A 6 mm wire lead crosses a robot's wrist joint by rolling in a flat U-shaped loop on the side of the forearm. It needs a floor to roll on. Datum: a point on the forearm's axis, 64 mm behind the wrist joint; x forward, y up, in mm.

- Two M4 threads at (-14, -8) and (0, -8), in a machined face. Each screw bears on a steel sleeve, 6 mm outside and 3 mm long.
- The loop's rear bend, about 32 in radius, travels between x -31 and x -92.
- The loop's fixed end is tied at (0, -30.5) on top. The same lead comes from below, tied at (0, 7) under the floor.
- A cover's rib leaves 70 between its sides. A drum with the lead on it turns on the joint, radius 32.5.
- Dry, no grease; millions of cycles. 1,000 a year.

The lead slides a little as it rolls, dry and for years, so the floor should be slippery and soft to braid. Acetal is both. The piece is flat, so I cut it by laser from 3 mm sheet, the same thickness as the sleeves.

It is 68 mm wide, which leaves 1 mm to the rib on each side. It runs from x -99, just past the loop's rearmost point, to x 7, which is 57 mm from the joint and well clear of the drum.

Ties need a way round the lead at two places. A notch in the lower edge and a slot above it hold the loop's end on top; two more slots hold the returning lead underneath. The slots are 3 mm wide.

Acetal creeps under a screw head, so the two holes are 5.94 mm and grip the steel sleeves, which take the clamping. That grip is 0.06 mm, and a laser holds a hole in this sheet only to about 0.1 mm, so it cuts these two at 5.6 mm and a reamer brings them to 5.94. Tumbling rounds the cut edges, over which the lead turns from one face to the other.

The model, in build123d:

```python
"""Glide plate."""

import math
from collections import namedtuple
from build123d import *

Holes = namedtuple("Holes", "face points d depth kind", defaults=["drill"])  # kind: drill, tap, ream, or a dowel's slot, which points at the face's origin
PITCH = {3: 0.5, 4: 0.7, 5: 0.8, 6: 1, 8: 1.25, 12: 1.75}
RUN_OUT = 2.5  # pitches of drilled hole under a thread
DOWN = (Align.CENTER, Align.CENTER, Align.MAX)


def top(z, x=0, y=0):
    return Plane((x, y, z), (1, 0, 0), (0, 0, 1))


def far(y, x=0, z=0):
    return Plane((x, y, z), (1, 0, 0), (0, -1, 0))


FOREARM_L = 432  # along J4 to J5
SLOT_PLAY, SLOT_TRAVEL = 0.04, 1  # a pilot or a first dowel centres each link; the dowel that clocks it lies in a slot, so their distance may stray
LIMITERS, LIMITER_GRIP = {3: (4.5, 3.2), 4: (6, 4.3)}, 0.06  # steel sleeves, pressed into plastic pieces to bear their screws
TIE_SLOT = 5
FOREARM_Y = 62
LEAD_D = 6
LOOP_TIE_X = 64
LOOP_TIE_Z = -30.5
GLIDE_FACE = far(-FOREARM_Y, FOREARM_L - LOOP_TIE_X)
GLIDE_L, GLIDE_W, GLIDE_T, GLIDE_NOSE, GLIDE_RETURN = 106, 68, 3, 7, 7  # the lead returns under the plate
GLIDE_TAPS = Holes(GLIDE_FACE, [(-14, -8), (0, -8)], 4, 9, "tap")


def dowel_slot(holes):
    (x, y), = holes.points
    with BuildSketch(holes.face) as sketch:
        with Locations((x, y)):
            SlotCenterToCenter(SLOT_TRAVEL, holes.d + SLOT_PLAY, math.degrees(math.atan2(y, x)))
    return sketch.sketch


def drill(*patterns):
    for holes in patterns:
        if holes.kind == "slot":
            extrude(dowel_slot(holes), -holes.depth, dir=holes.face.z_dir, mode=Mode.SUBTRACT)
            continue
        with Locations(holes.face), Locations(*holes.points):
            Cylinder(holes.d / 2, holes.depth, align=DOWN, mode=Mode.SUBTRACT)
            if holes.kind == "tap":
                Cylinder((holes.d - PITCH[holes.d]) / 2, holes.depth + RUN_OUT * PITCH[holes.d], align=DOWN, mode=Mode.SUBTRACT)
            if holes.kind == "ream":
                Cylinder(holes.d / 2 - 0.1, holes.depth + 1, align=DOWN, mode=Mode.SUBTRACT)


def plate(sketch, t, *holes):
    with BuildPart() as part:
        extrude(sketch, t)
        drill(*holes)
    return part.part


def through(points, d, t):
    return Holes(top(t), points, d, t)


with BuildSketch() as sketch:
    with Locations((GLIDE_NOSE - GLIDE_L / 2, 0)):
        RectangleRounded(GLIDE_L, GLIDE_W, 4)
    with Locations(*[(0, y) for y in (-GLIDE_W / 2, LOOP_TIE_Z + LEAD_D, GLIDE_RETURN - LEAD_D, GLIDE_RETURN + LEAD_D)]):  # for the ties
        SlotOverall(TIE_SLOT + 1, 3, mode=Mode.SUBTRACT)

result = plate(sketch.sketch, GLIDE_T, through(GLIDE_TAPS.points, LIMITERS[4][0] - LIMITER_GRIP, GLIDE_T))
```
